We need the foot that carries the far end of a gantry robot's beam on its host machine.

Datum: on the host's pad, below the inner corner of the beam's mild steel post. x runs square away from the post's flat face, y outward along the beam. That face lies at x = 0, from y = 0 to 263, and its lower edge is 3 mm above the pad. The pad has M16 threads at (40, 231), (120, 231), (190, 231), (40, 179), (190, 179) and (50, 90), and 12 mm dowel holes at (80, 231) and (50, 130). A 12 mm stiffener will stand on the foot at y = 25, out to x = 83.

Loads: 4 kN down, 13 kN along y in a crash stop, 0.8 kN m tipping the post about y, away from the foot. Fitters must level the beam both ways before they pack the gap and tighten up. Indoors, oil mist. 120 a year.

The foot joins a mild steel post for good, so I weld it on and cut it from 25 mm S235 plate. Welding pulls it out of true; its underside is then ground by 0.4 mm, square to the post, which leaves 24.6. Since the post ends 3 mm above the pad, the beam rests on this ground face and not on the post's edge.

The outline follows the threads. Near the post there is one, at x = 50, so the plate is 95 wide there. From y = 148 it widens to 225 for the other five. The inner corner has a 15 mm radius.

Six 17.5 mm holes leave the M16 bolts room for alignment. The two 12 mm dowels fix the place; bolt friction takes the crash: 6 x 60 kN x 0.15 = 54 kN. Tipping asks 0.8 kN m / 0.15 m = 5.3 kN across the bolt pattern, which is light for M16.

Three M10 set screws, spread 185 by 150 mm, level the beam both ways. They only push, and the load falls outside their triangle, on the post's side: alone, they would let the foot tip off its outer screw. So the two M16 bolts at x = 190 must hold it down, drawn up lightly after each turn of the set screws, until the gap is packed.

CAD program (build123d, mm):

```python
"""Foot plate."""

from build123d import *

CLEARANCE = {3: 3.4, 4: 4.5, 5: 5.5, 6: 6.6, 8: 9, 10: 11, 12: 13.5, 16: 17.5}
BIG_DOWEL_D = 12
GROUND = 0.4  # what the grinder takes off a welded face
POST_Y = 3612
FOOT_END = 3875
FOOT_W = 225
FOOT_NECK = 95
FOOT_STEP = 115
FOOT_T = 25 - GROUND
LEVELLER_L = 25
DOWN = (Align.CENTER, Align.CENTER, Align.MAX)
WAYS = {"+X": (1, 0, 0), "-X": (-1, 0, 0), "+Y": (0, 1, 0), "-Y": (0, -1, 0), "+Z": (0, 0, 1), "-Z": (0, 0, -1)}


def grid(us, vs):
    return [(u, v) for u in us for v in vs]


def frame(origin, up, along=None):
    """The place whose z points up, and whose x points along."""
    return Location(Plane(origin, x_dir=WAYS.get(along), z_dir=WAYS[up]))


def on(way, level, points):
    """Seats on a face that looks that way; points are the other two coordinates, in the order x, y, z."""
    axis = "XYZ".index(way[1])
    return [frame((*p[:axis], level, *p[axis:]), way) for p in points]


LEVELLERS = on("+Z", LEVELLER_L, [(50, 55), *grid([20, FOOT_W - 20], [FOOT_END - POST_Y - FOOT_STEP / 2])])


def drill(seats, d, depth, start=0):
    """Holes that run down from the seats, in the part being built."""
    with Locations(*[seat * Pos(0, 0, -start) for seat in seats]):
        Cylinder(d / 2, depth, align=DOWN, mode=Mode.SUBTRACT)


def outline(*corners):
    """A face through corners (u, v) or (u, v, radius)."""
    with BuildSketch() as sketch:
        Polygon(*[corner[:2] for corner in corners], align=None)
        for u, v, r in [corner for corner in corners if len(corner) > 2]:
            fillet(sketch.vertices().sort_by_distance((u, v, 0))[0], r)
    return sketch.sketch


length = FOOT_END - POST_Y
with BuildPart() as foot:  # its underside is ground after welding, square to the post
    shape = outline((0, 0), (FOOT_NECK, 0, 5), (FOOT_NECK, length - FOOT_STEP, 15), (FOOT_W, length - FOOT_STEP, 5), (FOOT_W, length, 5), (0, length))
    extrude(shape, FOOT_T)
    drill(on("+Z", FOOT_T, grid([40, 120, 190], [length - 32]) + grid([40, 190], [length - 84]) + [(50, 90)]), CLEARANCE[16], FOOT_T)  # M16 into the host
    drill(on("+Z", FOOT_T, [(80, length - 32), (50, 130)]), BIG_DOWEL_D, FOOT_T)  # ISO 2338 dowels, 12 H7
    drill(LEVELLERS, 10, LEVELLER_L)  # three set screws level the beam, before the foot is shimmed and bolted down

result = foot.part
```
